A worktop round the grinding chamber of a machine, where the operator sets down tools of up to 20 kg. Millimetres; x from the middle, y from the cabinet's front.
- It lies on the cabinet's 2 mm top sheet, 650 wide and 760 deep, and overhangs front and sides by at least 50.
- Coolant pan: 406 wide, from y 17, square corners, rim 25 above that sheet. Top and rim are flush, with a 2 mm sealant gap.
- Column and cables need 550 of width from y 440 to 712.
- A housing is bolted through at x ±303, y 317.5, 502.5 and 687.5, with 15 mm steel sleeves round the screws.
- Tapping screws 4.2 x 16 from below: at (±240, 80 and 200), and two for each hook under the right edge, at x 366 and 16 to either side of the hooks' middles at y 8 and 255.
- A 1.5 mm band covers the edge.
- Coolant splashes it. 180 yearly.

Plywood is kind to ground tool faces and holds tapping screws. The board is 25 mm thick, to lie flush with the pan's rim, and 757 x 817 mm. With its edge band it overhangs 60 mm in front and 55 mm at the sides.

The narrowest place for a tool is the 73.5 mm strip before the pan. Even if it spanned the 410 mm opening unsupported, a 20 kg tool would give 196 × 410 / 4 / 7656 mm³ = 2.6 MPa.

The opening's corners have a 5.5 mm radius. A 10 mm cutter can make them, and they still clear the pan's square corners by 0.5 mm.

Six 16 mm holes take the housing's sleeves, so its screws clamp steel and don't loosen as the wood settles. The eight 3 mm pilot holes stop 18 mm deep, which leaves the upper face whole.

The board is routed face down, so every hole is made in one holding. It is then sealed against coolant.

The part in CadQuery (millimetres):

```python
"""Worktop."""

import cadquery as cq


def grid(us, vs):
    """Every pair of the two rows of coordinates."""
    return [(u, v) for u in us for v in vs]


def both(u):
    return (-u, u)


def row(count, pitch, centre=0):
    return [centre + (k - (count - 1) / 2) * pitch for k in range(count)]


SKIN = 2  # the cabinet's painted sheet
CAB_W = 650
CAB_D = 760
TOP_W, TOP_T, TOP_OVERHANG, TOP_CORNER = 760, 25, 60, 15
EDGE_BAND = 1.5  # the lipping round the board
WELL_W, WELL_Y = 410, 15  # opening for the pan
BAY_W, BAY_Y = 550, (440, 712)  # opening for the column, cables and hose
TOP_SCREWS = grid(both(240), (80, 200))
WOOD_PILOT, WOOD_DEPTH = 3, 18
HOOK_Y = (8, 255)
HOOK_SCREWS = grid([-14], both(16))
FRAME_W = CAB_W - 2 * SKIN
HOUSING_Y = 245
SOLE_W = 40
SOLE_X, SOLE_Y = FRAME_W / 2 - SOLE_W / 2, (HOUSING_Y + CAB_D) / 2
SOLE_HOLES = row(3, 185)
HOUSING_SCREWS = grid(both(SOLE_X), [SOLE_Y + v for v in SOLE_HOLES])
SPACER_HOLE = 16


def shift(places, u=0, v=0):
    return [(a + u, b + v) for a, b in places]


def well():
    """The opening through cabinet top and worktop."""
    half = [(WELL_W / 2, WELL_Y), (WELL_W / 2, BAY_Y[0]), (BAY_W / 2, BAY_Y[0]), (BAY_W / 2, BAY_Y[1])]
    corners = half + [(-x, y) for x, y in half[::-1]]
    return cq.Workplane("XY").polyline(corners).close().extrude(TOP_T).edges("|Z").fillet(5.5)


def hook_screws():
    return [p for y in HOOK_Y for p in shift(HOOK_SCREWS, TOP_W / 2, y)]


top = (
    cq.Workplane("XY")
    .moveTo(0, (CAB_D - TOP_OVERHANG) / 2)
    .rect(TOP_W - 2 * EDGE_BAND, CAB_D + TOP_OVERHANG - 2 * EDGE_BAND)
    .extrude(TOP_T)
    .edges("|Z")
    .fillet(TOP_CORNER - EDGE_BAND)
    .cut(well())
    .pushPoints(HOUSING_SCREWS)
    .circle(SPACER_HOLE / 2)
    .cutBlind(TOP_T)
    .pushPoints(TOP_SCREWS + hook_screws())
    .circle(WOOD_PILOT / 2)
    .cutBlind(WOOD_DEPTH)
)

result = top
```
